Two contactors stand side by side in a field robot's electrical bay, and both take 51.2 V from one battery lead. This part links their input studs. The studs are M8, 70 mm apart, stand 14 mm above terminal faces of equal height, and take locknuts 9.2 mm high; one also holds a 1.5 mm cable lug. The switched output studs stand in a parallel row 28 mm away and must not be touched. The link normally carries 14 A, or 32 A if the lead is put on the other contactor. The bay is closed but can be damp, and the robot shakes. Thirty are needed a year.

Both studs are at one height, so a flat link is enough. Copper sheet cut by laser needs no bending, and tin keeps the contact faces from tarnishing in damp air.

The stud's length limits the thickness: 2 mm of bar, 1.5 of lug and 9.2 of nut make 12.7 of the 14 mm. The bar is 18 mm wide, and a 9 mm hole leaves 9 × 2 = 18 mm² at the weakest section. That is 0.8 A/mm² at 14 A and 1.8 at 32 A, so it stays cool with either connection.

At 92 mm long it ends 11 mm beyond each stud. Its edge stays 28 − 9 − 4 = 15 mm from the surface of the output studs. The holes have 1 mm of play for the contactors' positions, and rounded corners leave no sharp point near the cables.

The model, in CadQuery:

```python
"""Feed bar.

X points to the robot's rear and Y to its right, from the middle between its wheels; Z points up from the bar's underside.
"""

import cadquery as cq

CLEAR = {3: 3.4, 4: 4.5, 5: 5.5, 6: 6.6, 8: 9, 10: 11}


def grid(xs, ys):
    return [(x, y) for x in xs for y in ys]


def both(size):
    return (-size, size)


def around(centres, pattern):
    return [(x + u, y + v) for x, y in centres for u, v in pattern]


BAR_T = 2
BUS_Y = -68
CONTACTOR_POLES = grid([0], both(14))
CONTACTORS = grid((-130, -200), [BUS_Y + 14])  # the one that switches 14 A, then the one that switches 32 A
FEED_HOLES = around(CONTACTORS, CONTACTOR_POLES[:1])


def span(us, vs, height, radius):
    """A plate between two pairs of limits, with rounded corners."""
    return (
        cq.Workplane("XY")
        .center(sum(us) / 2, sum(vs) / 2)
        .rect(abs(us[1] - us[0]), abs(vs[1] - vs[0]))
        .extrude(height)
        .edges("|Z")
        .fillet(radius)
    )


bar = span((min(FEED_HOLES)[0] - 11, max(FEED_HOLES)[0] + 11), (BUS_Y - 9, BUS_Y + 9), BAR_T, 4)
holes = cq.Workplane("XY").pushPoints(FEED_HOLES).circle(CLEAR[8] / 2).extrude(BAR_T)

result = bar.cut(holes)
```
